Design the hidden side of a robot puppy's right ear: the panel that faces the cheek and shuts in a 1.5 g wad of filling.

The ear has a frame of its own: z up along the ear, y from front to rear, x from the cheek outward, with the origin in the lobe's upper part.
- The visible panel already exists, in fur 5 mm thick. Its edge lies at x = 1 mm short of the origin up to z = 14, then leans toward the cheek, on a line that would reach 30 mm short at z = 70. It ends at the head's coat, at about z = 17 in front and z = 46 at the rear.
- At the lobe that edge is about 76 mm from front to rear, and it goes down to z = -40.
- The visible panel alone carries the ear on the head.
- The ear swings against the cheek when handled, is seen from below, and is washed.

Output: 30,000 a year.

Seen from below, this side must match the ear's face, so it is the same kind of pile fabric, 5 mm thick. It is cut flat, sewn and trimmed on a former to a shallow bowl.

A flat panel would close the ear too, but the lobe would be full on one side only and its edge would look thin. This panel bulges toward the cheek by about 14 mm at the lobe, which gives the filling room and makes the edge round.

It follows the visible panel's edge as far as the head's coat. Since that edge leans toward the cheek above z = 14, this panel narrows upward, but it is still about 50 mm wide where it meets the coat. The visible panel holds the ear on the head. If this one were sewn to that panel only, the pocket would have a mouth about 50 mm wide at the top, where the filling could work out in the wash or be pulled out by a child. So this panel's top edge is sewn down to the head's coat over its whole width, and the filling goes in before the pocket's last seam is closed. Sewn there, the panel takes a share of any pull on the ear, most of all when the ear is lifted from the cheek. So both its seams are to be as strong as the one that holds the visible panel to the coat, and that one must still be able to carry the ear alone. There is no furrow on this side, as nobody would see it.

The part in CadQuery (millimetres):

```python
"""Inner ear right, in its place on the head: x to the puppy's left, y to the rear, z up from the ground.

The ear's own origin lies at (-72, 7, 217), and its axes are tilted from these. The ear is drawn as the left one, then mirrored.
"""

import math
import cadquery as cq

EAR_MIDDLE = (0, 3, 13, 13, 25, 24, 0, 0, 1)  # these three in the ear's own frame
EAR_LOBE = (0, -1, -12, 15, 38, 28, 0, 0, 18)
EAR_ROOT = (-8, 2, 36, 13, 18, 24, 0, -29, 18)
EAR_FOLD = ((14, -3, 16), (12.5, -19, -7), 3.5, 8)  # crease: start, end, depth, width; behind the ear's rolled front edge
EAR_AT, EAR_SPLAY, EAR_FLARE, EAR_SWING = (72, 7, 217), -28, -25, 6
FUR = 5  # backing and laid pile, as one smooth layer
EAR_CUT = ((51, 170), (51.5, 212), (53, 230), (50.5, 244), (45, 254), (36, 264), (36, 290))  # x, z of the ear's sewn edge
EAR_SEAM = ((-1, -60), (-1, 14), (-30, 70))  # x, z in the ear's frame, between its two panels


def sind(angle):
    return math.sin(math.radians(angle))


def cosd(angle):
    return math.cos(math.radians(angle))


EAR_PLACE = (
    cq.Location(EAR_AT)
    * cq.Location((0, 0, 0), (0, 0, 1), EAR_SPLAY)
    * cq.Location((0, 0, 0), (0, 1, 0), EAR_FLARE)
    * cq.Location((0, 0, 0), (1, 0, 0), EAR_SWING)
)


def blend(a, b, width):
    """The nearer of two distances, rounded over width."""
    return min(a, b) - max(width - abs(a - b), 0) ** 3 / (6 * width * width)


def egg(row):
    x0, y0, z0, a, b, c, pitch, roll, _ = row
    cp, sp, cr, sr = cosd(pitch), sind(pitch), cosd(roll), sind(roll)

    def form(x, y, z):
        x, y, z = x - x0, (y - y0) * cp + (z - z0) * sp, (z - z0) * cp - (y - y0) * sp
        u, v, w = (x * cr - z * sr) / a, y / b, (z * cr + x * sr) / c
        size = math.hypot(u, v, w) + 1e-9
        return size * (size - 1) / (math.hypot(u / a, v / b, w / c) + 1e-9)

    return form


def clay(*rows):
    """Eggs blended into one form."""
    eggs = [(egg(row), row[-1]) for row in rows]

    def form(x, y, z):
        far = 1e9
        for one, width in eggs:
            far = blend(far, one(x, y, z), width)
        return far

    return form


def creased(form, start, end, depth, width):
    """The form with a soft furrow from start to end."""
    run = [b - a for a, b in zip(start, end)]

    def furrowed(*point):
        t = max(0, min(1, sum((p - a) * r for p, a, r in zip(point, start, run)) / math.hypot(*run) ** 2))
        return form(*point) + depth * math.exp(-((math.dist(point, [a + t * r for a, r in zip(start, run)]) / width) ** 2))

    return furrowed


def settle(form, point):
    """The nearest point on the form, and the way out there."""
    point = cq.Vector(*point)
    for _ in range(2):
        x, y, z = point.toTuple()
        far = form(x, y, z)
        slope = cq.Vector(form(x + 0.01, y, z) - far, form(x, y + 0.01, z) - far, form(x, y, z + 0.01) - far) * 100
        point = point - slope * (far / slope.dot(slope))
    return point, slope.normalized()


def leave(form, path):
    """How far along path, from a start inside, the form ends."""
    near, far = 0, 4
    while form(*path(far)) < 0:
        near, far = far, far + 4
    for _ in range(16):
        middle = (near + far) / 2
        near, far = (middle, far) if form(*path(middle)) < 0 else (near, middle)
    return near


def sections(form, start, end, bow=(0, 0, 0), across=(1, 0, 0), oval=1, around=48, along=40, step=1.5):
    """Rings of (point, way out) round a spine from start to end, which bows by bow: the form's outline is followed from tip to tip on each side of the spine."""
    spine = cq.Vector(*end) - cq.Vector(*start)
    w, length = spine.normalized(), spine.Length
    u = (cq.Vector(*across) - w * w.dot(cq.Vector(*across))).normalized()
    outlines = []
    for k in range(around):
        side = (u * (cosd(360 * k / around) * oval) + w.cross(u) * sind(360 * k / around)).normalized()
        parts = list(zip(start, w.toTuple(), bow, side.toTuple()))
        spot = lambda s, r: [a + b * s + c * 4 * s / length * (1 - s / length) + d * r for a, b, c, d in parts]
        s, r, heading = -leave(form, lambda t: spot(-t, 0)), 0, 0
        points, run = [spot(s, r)], [0]
        while r >= 0:
            before, miss = heading, lambda a: form(*spot(s + step * math.sin(a), r + step * math.cos(a)))
            while abs(off := miss(heading)) > 0.002:
                heading += max(-0.3, min(0.3, off * 0.01 / max(off - miss(heading + 0.01), 0.002)))
            s, r = s + step * math.sin(heading), r + step * math.cos(heading)
            points.append(spot(s, r) if r >= 0 else spot(length + leave(form, lambda t: spot(length + t, 0)), 0))
            run.append(run[-1] + math.dist(*points[-2:]) * (1 + 5 * abs(heading - before) / step * (len(points) > 2)))
        outline = []
        for mark in range(along):
            t = 0.5 + (run[-1] - 1) * mark / (along - 1)
            i = sum(reached <= t for reached in run) - 1
            part_way = (t - run[i]) / (run[i + 1] - run[i])
            outline.append(settle(form, [a + (b - a) * part_way for a, b in zip(points[i], points[i + 1])]))
        outlines.append(outline)
    return list(zip(*outlines))


def lofted(rings, depth=0):
    """The solid that lies depth under those rings; its two tips are tiny flats."""
    wires, half = [], len(rings[0]) // 2
    for i, ring in enumerate(rings):
        points = [point - out * depth for point, out in ring]
        if i in (0, len(rings) - 1):
            middle = sum(points, cq.Vector()) * (1 / len(points))
            out = sum((out for _, out in ring), cq.Vector()).normalized()
            points = [point - out * (point - middle).dot(out) for point in points]
        ways = [(points[k + 1] - points[k - 1]) * (2 / 3) - (points[k + 2] - points[k - 2]) * (1 / 12) for k in (0, half)]
        sides = ((points[: half + 1], ways), (points[half:] + points[:1], ways[::-1]))
        wires.append(
            cq.Wire.assembleEdges(
                [cq.Edge.makeSpline(side, tangents=ends, parameters=list(range(half + 1)), scale=False) for side, ends in sides]
            )
        )
    return cq.Solid.makeLoft(wires)


EAR_FORM = creased(clay(EAR_MIDDLE, EAR_LOBE, EAR_ROOT), *EAR_FOLD)
EAR_RINGS = sections(EAR_FORM, (0, 0, -25), (-12, 2, 44), bow=(5, 0, 0), across=(-1, 0, 0), oval=0.5, around=36, along=32)


def prism(points):
    """A block with that outline in x and z, from y = 80 to y = -80."""
    return cq.Workplane("XZ", origin=(0, 80, 0)).polyline(points).close().extrude(160)


def ear_body(depth):
    ear = cq.Workplane(obj=lofted(EAR_RINGS, depth).moved(EAR_PLACE))
    return ear.cut(prism([*EAR_CUT, (0, EAR_CUT[-1][1]), (0, EAR_CUT[0][1])]))


def beside_ear_seam(side):
    """x, z in the ear's frame of all that lies outside its seam (side 1) or inside (side -1)."""
    return [*EAR_SEAM, (side * 60, EAR_SEAM[-1][1]), (side * 60, EAR_SEAM[0][1])]


def ear_panel(side):
    return (
        ear_body(0)
        .cut(prism(beside_ear_seam(-side)).val().moved(EAR_PLACE))
        .cut(lofted(EAR_RINGS, FUR).moved(EAR_PLACE))
    )


part = ear_panel(-1)

result = part.mirror("YZ")
```
